This body guards the propellers of a 30 g indoor quadcopter and houses its electronics. 20,000 a year.

Datum: centre of the plate's underside, z up, nose toward -y; mm.
- Plate: 1.6 thick, turned in from below. Motors at radius 32.5 on the diagonals, each with two M1.4 screws 6.6 apart, square to the arm. Arm ends reach radius 36.
- Propellers: 31 across, at z 9.6 to 13.5.
- Board: diamond, 30.1 across its sides, corners cut off at radius 19.3, z 3.4 to 4.4. Grommets end at z 5.2, radius 17.75, at nose, tail and sides; 1.4 screws reach z 8.
- Camera: barrel 7.8 across, lens front at (0, -10.8, 20.5), looking 25° up; 13 square board, its upper corners rounded at 4.5, 15 back.
- Antenna: 2 mm sleeve, leaning 20° back from (0, 8.6, 4.4).
- USB: (-12.7, 0), mouth up at z 9.9; plug 10.6 (y) x 8.5.
- Outline within 100 square.
- Corner landings press with 15 N. Keep it light.

One PC-ABS moulding does every job, so no joint between guard and canopy adds mass. Its two mould halves need no slides: the rim leans outward, and the camera's barrel rests between a cradle formed by one half and a lip formed by the other.

The rim follows the outer sides of the propellers and dips to four waists, where it joins the canopy. It spans about 86 mm. Canopy walls are 1 mm; the right-hand window is for the USB plug, still to be tested. The plug's body reaches x -16.95 and the window only -15.2, so on an even roof the body would land some 1.7 mm above the socket's mouth and could not go home. Round this window the roof therefore sinks to z 9.6, 0.3 below the mouth and still 1 mm thick, to y ±5.5 and outward until the roof itself falls that low, at about x -18.

Each motor pad is 2.8 mm thick and sends two struts to the rim. The strut roots rise only beyond radius 36.2, so the plate can turn past them. At about 1.1 wide and 1.8 deep, a pair would hold some 4.6 N downward at the rim, not the 15 N of a corner landing. So the struts are 3.3 mm deep at the root and taper to about 1.6 at the rim: 2 x 1.1 x 3.3² / 6 x 50 MPa / 12.9 mm = 15.5 N. Pads of 1.3 mm would be about as weak where the struts leave them, as the rim's corner lies 17.4 mm beyond the pad's neck; at 2.8 mm they hold 4.1 x 2.8² / 6 x 50 MPa / 17.4 mm = 15.4 N. They need motor screws 6 mm long instead of 5, which are asked of the screws' designer: 1.6 mm of each is then in the motor's thread. A rim 1.6 mm high with a leaning section would yield at some 8 N between the struts, which meet it 24 mm apart; there it stands nearly upright, 2 mm wide and 2.4 high: 4 x 2 x 2.4² / 6 x 50 MPa / 24 mm = 16 N. All this costs about 0.9 g.

A springy tab hooks behind the camera's board, and the rear slot narrows to 1.7 mm to pinch the antenna.

The part in build123d (millimetres):

```python
"""Frame. Guard, struts, motor pads and canopy in one moulding."""

from functools import cache
from itertools import accumulate
from math import cos, hypot, radians, sin, sqrt, tan
from build123d import *

MOTOR_R = 32.5                      # half the motor diagonal
POST_R = 17.75                      # the four centre screws, at nose, tail and sides
MOTOR_SCREW_PITCH = 6.6             # two M1.4 screws, square to the arm
SCREW_CLEAR = 1.5
EAR_R = 1.8
# outer top edge x, y, z; width in plan; height; width of the flats, which makes the rim nearly upright between the struts
RIM = [(22.4, 0, 8.2, 1.7, 4.3, 1), (23.9, 3.1, 8.4, 2.3, 4.3, 1), (28, 5.4, 9.3, 2.7, 3.8, 1), (36, 9.6, 11.4, 2.8, 3, 1),
       (41.6, 16.2, 12.5, 2.6, 2.5, 1.4), (43.1, 24, 12.7, 2.3, 2.4, 1.8), (41.5, 31.3, 12.6, 2.1, 2.4, 1.9), (37.3, 37.3, 12.5, 2.1, 2.4, 1.95)]
RIM_LAND = 0.5
PAD_T, PAD_R, PAD_HOLE_D = 2.8, 3.2, 2.2
STRUT_HUB = 1.6                     # the struts radiate from a point this far outside the motor's axis
STRUT_SPLAY, STRUT_W, STRUT_WEB_R, STRUT_ROOT_R, STRUT_EDGE_R, STRUT_DRAFT = 41, 1.15, 4, 0.9, 0.25, 0.6
STRUT_FLARE = [(15, 0.5), (16.2, 0.8), (16.9, 1.3), (18.2, 0.5)]      # where a strut meets the rim: reach, half width
STRUT_TOP = [(5.6, 0.5), (8, 1.1), (11, 3.2), (14, 6.7), (17, 11.4)]      # 3.3 deep at the root, tapering to the rim
STRUT_RISE = (3.7, 5.2)             # from the motor's axis: the root rises outside the circle that the plate's arms are turned in on
STRUT_UNDER = [(5.6, -PAD_T), (9.2, -1.75), (12.7, 1.2), (15.7, 5.4), (18.4, 10.6)]
EJECTOR_X, EJECTOR_D, EJECTOR_DEPTH = (2.3, -2.15), 1.8, 0.05
WALL = 1
FOOT_Z = 4.2                        # lower edge of the skirt
HULL = [(FOOT_Z, 10.1, 21), (24, 6.9, 15.3)]       # z, half width, half length
CROWN = [(-23, 5.2), (-19.5, 9.2), (-15.2, 13.4), (-9, 18.8), (-3, 21.6), (3, 22.3), (9, 20), (14, 15.3), (19.4, 9.4), (23, 5.2)]
WING_SPAN, WING_TIP_R, WING_LEAN, WING_END_Y = 22.6, 5, 16, 16.5
WING_TOP = [(-23, 6.9), (0, 14), (23, 6.9)]
SHOULDER_BLEND, NECK_BLEND = 2.5, 1.2      # where the wings flow into the hull, and the necks into both
NECK = [(15, 5.2, 4.4), (17.3, 4.75, 4.4), (19.2, 4.1, 4.1), (20.9, 3.8, 3.7), (22.5, 4.3, 3.7), (24.2, 5.4, 3.9)]   # radius, half width, height
NECK_END = [(FOOT_Z - 1, 31, 9.9), (9, 26.3, 4.3)]  # the cone that ends a neck inside the rim: z, centre, radius
NECK_ROOM_R = 20.5
DOME = [(-16.2, 2.6, 9, 10.9), (-15.1, 3.7, 10.5, 13.7), (-13, 4.9, 12.6, 17.4), (-10.2, 5.9, 15, 21), (-7, 6.5, 17, 23.6),
        (-3.5, 6.9, 18.4, 24.6), (-0.5, 6.7, 19, 24.3), (2, 5.6, 18.8, 22.7), (3.8, 3.6, 18, 20.4)]     # y, half width, centre z, top z
ARCH_HALF, ARCH_TOP = 9.4, 8.4      # the openings over the arms
WINDOW = [(8.35, 9.8, 0.7), (14.4, 4.4, 2.5), (15.5, 0, 12)]
DIP_Z, DIP_X, DIP_HALF = 9.6, 10.5, 5.5      # the roof sinks round the right-hand window, so that the USB plug's body can go home
HATCH = [(3.1, 2, 0.3), (3.1, 8.2, 5), (0.85, 12, 1.5), (0.85, 13.9, 0.8)]       # its narrow end pinches the antenna's sleeve
TAB_W, TAB_END = 4.2, 6.6
TAB_CATCH, TAB_PLAY, TAB_LEAD_IN = 0.55, 0.03, 0.15
BOSS_D, BOSS_PILOT_D, BOSS_PILOT_DEPTH = 3.2, 1.2, 3.3
CRADLE_T, CRADLE_END_Y = 1.1, -7.9
OPENING_HALF, OPENING_END_Y, OPENING_R, OPENING_FLAT, OPENING_DRAFT = 4.2, -7.3, 1, 0.8, 3
RIB_X, RIB_W, RIB_T, RIB_DRAFT, RIB_UP = 5.15, 2.8, 1.2, 1, 2
LEDGE_W, LEDGE_H = 0.25, 1          # as wide as strips off the core
CAMERA_TILT, LENS_Y, LENS_Z = 25, -10.8, 20.5
BARREL_D = 7.8
BARREL_L = 8.5
LENS_HOLE_D = 7.85
CAMERA_L = 15
CAMERA_BOARD_W = 13
CAMERA_BOARD_T = 0.8
BOARD_Z, BOARD_T, BOARD_SPAN = 3.4, 1, 21.3
BOARD_ROOM, BOARD_ROOM_LEAN = 0.25, 30      # the skirt is bevelled inside where the board's edge comes close
GROMMET_TOP_T = 0.8
BOARD_TOP = BOARD_Z + BOARD_T
BOSS_Z = BOARD_TOP + GROMMET_TOP_T
BOTTOM = (Align.CENTER, Align.CENTER, Align.MIN)


def rounded(corners):
    """A polygon of (x, y, corner radius)."""
    with BuildSketch() as outline:
        Polygon(*[c[:2] for c in corners], align=None)
        for x, y, r in corners:
            if r:
                fillet(outline.vertices().sort_by_distance((x, y, 0))[0], r)
    face = outline.face()
    return face if face.normal_at().Z > 0 else -face


def both_sides(half):
    """Corners on the +x side, followed by their mirror images."""
    return half + [(-x, y, r) for x, y, r in reversed(half) if x]


def inset_line(points, by):
    """The points of an arch, moved inward square to it."""
    out = []
    for k, (u, v) in enumerate(points):
        (a, b), (c, d) = points[max(k - 1, 0)], points[min(k + 1, len(points) - 1)]
        run = hypot(c - a, d - b)
        out.append((u + by * (d - b) / run, v - by * (c - a) / run))
    return out


def under(points):
    """The area under a smooth arch."""
    with BuildSketch() as area:
        with BuildLine():
            Spline(*points)
            Polyline(points[-1], (points[-1][0], 0), (points[0][0], 0), points[0])
        make_face()
    return area.face()


@cache
def rim_stations():
    """Stations all round the guard: the outer top edge, the way inward, width, height, flat and the run along the rim."""
    quarter = RIM + [(y, x, *rest) for x, y, *rest in RIM[-2:0:-1]]
    rows = [(Vector(x, y, z).rotate(Axis.Z, 90 * k), w, h, flat) for k in range(4) for x, y, z, w, h, flat in quarter]
    run = [0, *accumulate((rows[(k + 1) % len(rows)][0] - row[0]).length for k, row in enumerate(rows))]
    edge = Edge.make_spline([row[0] for row in rows], periodic=True, parameters=run)
    ways = [edge.tangent_at(row[0]) for row in rows]
    return [(p, Vector(-t.Y, t.X).normalized(), w, h, flat) for (p, w, h, flat), t in zip(rows, ways)], run


def rim_rail(inward, down):
    """A closed curve along the rim; inward is a function of its width and flat, down of its height."""
    rows, run = rim_stations()
    return Edge.make_spline([p + n * inward(w, flat) - Vector(0, 0, down(h)) for p, n, w, h, flat in rows], periodic=True, parameters=run)


def ring_through(rails):
    """The ring whose section has a corner on each of these closed curves."""
    ring = Solid(Shell([Face.make_surface_from_curves(a, b) for a, b in zip(rails, rails[1:] + rails[:1])]))
    return ring.fix() if ring.volume < 0 else ring


def guard_rim():
    """A band that leans outward, with a flat on top and underneath and a land at each edge."""
    return ring_through([rim_rail(lambda w, flat: 0, lambda h: 0), rim_rail(lambda w, flat: flat, lambda h: 0),
                         rim_rail(lambda w, flat: w, lambda h: h - RIM_LAND), rim_rail(lambda w, flat: w, lambda h: h),
                         rim_rail(lambda w, flat: w - flat, lambda h: h), rim_rail(lambda w, flat: 0, lambda h: RIM_LAND)])


def strut_basket():
    """One motor pad with its two struts, about the motor's axis; +x points away from the aircraft."""
    ears = [(0, s * MOTOR_SCREW_PITCH / 2) for s in (1, -1)]
    reach = STRUT_UNDER[-1][0] + 1
    with BuildPart() as basket:
        with BuildSketch(Plane.XY.offset(-PAD_T - 1)) as plan:
            Circle(PAD_R)
            with Locations(*ears):
                Circle(EAR_R)
            with Locations((STRUT_HUB, 0)):
                for s in (1, -1):
                    Rectangle(reach, STRUT_W, rotation=s * STRUT_SPLAY, align=(Align.MIN, Align.CENTER))
                    Polygon(*[(r, -w) for r, w in STRUT_FLARE], *STRUT_FLARE[::-1], rotation=s * STRUT_SPLAY, align=None)
                web = STRUT_W / 2 / sin(radians(STRUT_SPLAY))
                span = STRUT_WEB_R / sin(radians(STRUT_SPLAY))
                touch = (web + span - STRUT_WEB_R * sin(radians(STRUT_SPLAY)), STRUT_WEB_R * cos(radians(STRUT_SPLAY)))
                Polygon((0, 0), (touch[0], -touch[1]), touch, align=None)
            with Locations((STRUT_HUB + web + span, 0)):
                Circle(STRUT_WEB_R, mode=Mode.SUBTRACT)
            fillet([v for v in plan.vertices() if 2 < v.X < PAD_R and abs(v.Y) < PAD_R], STRUT_ROOT_R)
        extrude(amount=RIM[-1][2] + PAD_T + 1, taper=STRUT_DRAFT)
        with BuildSketch(Plane.XZ.shift_origin((STRUT_HUB, 0, 0))):
            with BuildLine():
                Polyline(STRUT_TOP[0], (0, STRUT_TOP[0][1]), (0, -PAD_T), STRUT_UNDER[0])
                Spline(*STRUT_TOP, tangents=((1, 0), (0.5, 0.87)))
                Spline(*STRUT_UNDER, tangents=((1, 0), (0.42, 0.91)))
                Line(STRUT_TOP[-1], STRUT_UNDER[-1])
            make_face()
        revolve(axis=Axis((STRUT_HUB, 0, 0), (0, 0, 1)), mode=Mode.INTERSECT)
        fillet([e for e in basket.faces().sort_by(Axis.Z)[0].edges() if e.center().X < STRUT_UNDER[0][0]], STRUT_EDGE_R)
        with Locations((-MOTOR_R, 0)):
            Cone(*(MOTOR_R + r for r in STRUT_RISE), STRUT_TOP[0][1] + 0.1, align=BOTTOM, rotation=(0, 0, 180), mode=Mode.SUBTRACT)
        with Locations(*[(x, 0, -PAD_T) for x in EJECTOR_X]):
            Cylinder(EJECTOR_D / 2, 2 * EJECTOR_DEPTH, mode=Mode.SUBTRACT)
        Cylinder(PAD_HOLE_D / 2, 4 * PAD_T, mode=Mode.SUBTRACT)
        with Locations(*ears):
            Cylinder(SCREW_CLEAR / 2, 4 * PAD_T, mode=Mode.SUBTRACT)
    return basket.part


def hull(inset):
    """The long body of the canopy under its arched crown."""
    with BuildPart() as body:
        (z0, a0, b0), (z1, a1, b1) = HULL
        for z in (z0 - 1, z1):
            f = (z - z0) / (z1 - z0)
            with BuildSketch(Plane.XY.offset(z)):
                Ellipse(a0 + (a1 - a0) * f - 1.02 * inset, b0 + (b1 - b0) * f - 1.05 * inset)
        loft()
        extrude(Plane.YZ * under(inset_line(CROWN, inset)), amount=a0 + 2, both=True, mode=Mode.INTERSECT)
        if inset:      # the wall keeps its thickness beside the windows
            with BuildSketch(Plane.XY.offset(z0 - 1)):
                Rectangle(2 * (WINDOW[0][0] - inset) + 0.1, 3 * b0)
            extrude(amount=z1, taper=RIB_DRAFT, mode=Mode.INTERSECT)
    return body.part


def wing(inset):
    """The low diamond that carries the canopy out to the side waists."""
    grow = tan(radians(WING_LEAN)) - inset / cos(radians(WING_LEAN))
    span, end = WING_SPAN + grow * sqrt(2), WING_END_Y + grow
    with BuildPart() as body:
        plan = rounded(both_sides([(span - end, -end, 0), (span, 0, WING_TIP_R + grow), (span - end, end, 0)]))
        extrude(Plane.XY.offset(FOOT_Z - 1) * plan, amount=WING_TOP[1][1] - FOOT_Z + 1.5, taper=WING_LEAN)
        extrude(Plane.XZ * under(inset_line(WING_TOP, inset)), amount=span, both=True, mode=Mode.INTERSECT)
    return body.part


def dome(inset):
    """The blister over the camera."""
    tops = inset_line([(y, top) for y, _, _, top in DOME], inset)
    with BuildPart() as body:
        for (_, half, centre, _), (y, top) in zip(DOME, tops):
            with BuildSketch(Plane.XZ.offset(-y)):
                with Locations((0, centre - inset)):
                    Ellipse(top - centre + inset, half - 1.05 * inset, rotation=-90)
        loft()
    return body.part


def neck(inset):
    """The saddle from the canopy to the rim's waist on +x."""
    with BuildPart() as body:
        for r, half, high in NECK:
            with BuildSketch(Plane.YZ.offset(r)):
                with Locations((0, FOOT_Z)):
                    Ellipse(high - inset, half - inset, rotation=-90)
        loft()
        for z, centre, radius in NECK_END:
            with BuildSketch(Plane.XY.offset(z)):
                with Locations((centre, 0)):
                    Circle(radius)
        loft(mode=Mode.SUBTRACT)
        if inset:
            split(bisect_by=Plane.YZ.offset(NECK_ROOM_R + (WALL - inset) * 1.4), keep=Keep.BOTTOM)
    return body.part


@cache
def canopy(inset):
    """The canopy as a solid: its skin, or with an inset the room under it."""
    with BuildPart() as body:
        add(hull(inset))
        add(wing(inset))
        if not inset:
            fillet([e for e in body.edges(Select.NEW) if e.center().Z > FOOT_Z], SHOULDER_BLEND)
        add(dome(inset))
        saddle = neck(inset)
        with PolarLocations(0, 4):
            add(saddle)
        if not inset:
            fillet([e for e in body.edges(Select.NEW) if e.center().Z > FOOT_Z], NECK_BLEND)
    return body.part


def arch_profile(lift=0):
    """The opening in the skirt over each arm."""
    with BuildSketch() as arch:
        with BuildLine():
            foot = [(s * ARCH_HALF, FOOT_Z + lift - 0.2) for s in (-1, 1)]
            Spline(foot[0], (0, ARCH_TOP + lift), foot[1], tangents=((1, 1.5), (1, -1.5)))
            Polyline(foot[1], (ARCH_HALF, 0), (-ARCH_HALF, 0), foot[0])
        make_face()
    return arch.face()


CAMERA = Plane((0, LENS_Y, LENS_Z), x_dir=(1, 0, 0), z_dir=(0, -cos(radians(CAMERA_TILT)), sin(radians(CAMERA_TILT))))


def side_view(up, back):
    """y and z of a place on the camera."""
    p = CAMERA.from_local_coords((0, up, -back))
    return p.Y, p.Z


def over_opening():
    """The room above and below the lens opening, in which the cavity's steel comes down."""
    with BuildPart() as room:
        for rise in (-BARREL_D, BARREL_D):
            grow = rise * tan(radians(OPENING_DRAFT))
            with BuildSketch(Plane.XY.offset(LENS_Z + rise)):
                with Locations((0, OPENING_END_Y + grow)):
                    RectangleRounded(2 * (OPENING_HALF + grow), BARREL_L, OPENING_R + grow, align=(Align.CENTER, Align.MAX))
        loft()
    return room.part


def lens_opening():
    """The trough in the dome: its floor is the lower half of the barrel's seat, with a flat at each side."""
    with BuildPart() as opening:
        with BuildSketch(CAMERA.offset(BARREL_L)):
            Circle(LENS_HOLE_D / 2)
            with Locations((0, -OPENING_FLAT)):
                Rectangle(2 * BARREL_D, BARREL_D, align=(Align.CENTER, Align.MIN))
        extrude(amount=-2 * BARREL_L)
        add(over_opening(), mode=Mode.INTERSECT)
    return opening.part


def cradle():
    """The sling of plastic under the camera's barrel: it hangs from the dome on both sides of the opening."""
    with BuildPart() as sling:
        with BuildSketch(CAMERA.offset(2 * WALL)):
            with Locations((0, BARREL_D / 2)):
                SlotCenterToCenter(BARREL_D, LENS_HOLE_D + 2 * CRADLE_T, rotation=90)
        extrude(amount=-BARREL_L - 2 * WALL)
        split(bisect_by=Plane((0, CRADLE_END_Y, LENS_Z), z_dir=(0, -1, tan(radians(RIB_DRAFT)))))
    return sling.part


@cache
def canopy_shell():
    """The canopy with its openings, screw bosses and the camera's seat."""
    with BuildPart() as fittings:
        # screw bosses
        with BuildSketch(Plane.XY.offset(BOSS_Z)):
            with PolarLocations(POST_R, 4):
                Circle(BOSS_D / 2)
        extrude(amount=6, taper=-1)
        # floor and sides of the dip for the USB plug's body
        with BuildSketch(Plane.XY.offset(DIP_Z - WALL)):
            with Locations((-DIP_X, 0)):
                Rectangle(WING_SPAN - DIP_X, 2 * (DIP_HALF + WALL), align=(Align.MAX, Align.CENTER))
        extrude(amount=6, taper=-RIB_DRAFT)
        # the cradle that carries the camera, the ribs and ledges that its board rests on, and the hook under the tab that holds it against them
        add(cradle())
        face, edge = CAMERA_L - CAMERA_BOARD_T, -CAMERA_BOARD_W / 2
        notch = [side_view(edge, face + LEDGE_W), side_view(edge, face), side_view(edge + LEDGE_W / tan(radians(CAMERA_TILT)), face)]
        stop = [side_view(RIB_UP, face), side_view(RIB_UP + RIB_T / sin(radians(CAMERA_TILT)), face)]
        (y0, z0), y1, top, lean = notch[0], stop[0][0], HULL[1][0], 0.15
        long_rib = [(y0 - RIB_T, z0 - LEDGE_H), (y0, z0 - LEDGE_H), *notch, (y0 + lean, top), (y0 - RIB_T - lean, top)]
        short_rib = [*stop, (y1 + RIB_T + lean, top), (y1 - lean, top)]
        for s in (1, -1):
            with BuildSketch(Plane.YZ.offset(s * RIB_X).rotated((0, -s * RIB_DRAFT, 0))):
                Polygon(*long_rib, align=None)
                Polygon(*short_rib, align=None)
            extrude(amount=RIB_W, dir=(s, 0, 0))
        heel, tip = (side_view(CAMERA_BOARD_W / 2 - down, CAMERA_L + TAB_PLAY) for down in (0, TAB_CATCH))
        with BuildSketch(Plane.YZ):
            Polygon((heel[0], heel[1] + 3), heel, tip, (TAB_END, tip[1] + TAB_LEAD_IN), (TAB_END, heel[1] + 3), align=None)
        extrude(amount=TAB_W / 2 - 0.6, both=True)
        add(canopy(WALL / 2), mode=Mode.INTERSECT)

    with BuildPart() as shell:
        add(canopy(0))
        add(canopy(WALL), mode=Mode.SUBTRACT)
        split(bisect_by=Plane.XY.offset(FOOT_Z))
        for angle in (45, -45):
            extrude(Plane.YZ.rotated((0, 0, angle)) * arch_profile(), amount=WING_SPAN, both=True, mode=Mode.SUBTRACT)
        with BuildSketch(Plane.XY.offset(FOOT_Z)):
            side = BOARD_SPAN * sqrt(2) + 2 * (BOARD_ROOM + (BOARD_TOP - FOOT_Z) * tan(radians(BOARD_ROOM_LEAN)))
            Rectangle(side, side, rotation=45)
            Circle(NECK_ROOM_R - BOARD_ROOM, mode=Mode.INTERSECT)
        extrude(amount=2, taper=BOARD_ROOM_LEAN, mode=Mode.SUBTRACT)
        add(fittings.part)
        # side windows, and the hatch behind the dome with the tab left standing in it
        with BuildSketch(Plane.XY.offset(ARCH_TOP)):
            window = rounded(WINDOW + [(x, -y, r) for x, y, r in WINDOW[-2::-1]])
            with PolarLocations(0, 2):
                add(window)
        extrude(amount=10, taper=-RIB_DRAFT, mode=Mode.SUBTRACT)
        with BuildSketch(Plane.XY.offset(DIP_Z)):
            with Locations((-DIP_X, 0)):
                Rectangle(WING_SPAN - DIP_X, 2 * DIP_HALF, align=(Align.MAX, Align.CENTER))
        extrude(amount=6, taper=-RIB_DRAFT, mode=Mode.SUBTRACT)
        with BuildSketch(Plane.XY.offset(12)):
            add(rounded(both_sides(HATCH)))
            add(rounded(both_sides([(TAB_W / 2, 0, 0), (TAB_W / 2, TAB_END, 1.7)])), mode=Mode.SUBTRACT)
        extrude(amount=14, mode=Mode.SUBTRACT)
        add(lens_opening(), mode=Mode.SUBTRACT)
        with BuildSketch(CAMERA):
            Circle(LENS_HOLE_D / 2)
        extrude(amount=-BARREL_L, mode=Mode.SUBTRACT)
        with Locations((0, 0, BOSS_Z)), PolarLocations(POST_R, 4):
            Cylinder(BOSS_PILOT_D / 2, BOSS_PILOT_DEPTH, align=BOTTOM, mode=Mode.SUBTRACT)
    return shell.part


with BuildPart() as frame:
    add(canopy_shell())
    add(guard_rim())
    basket = strut_basket()
    with PolarLocations(MOTOR_R, 4, start_angle=45):
        add(basket)

result = frame.part
```
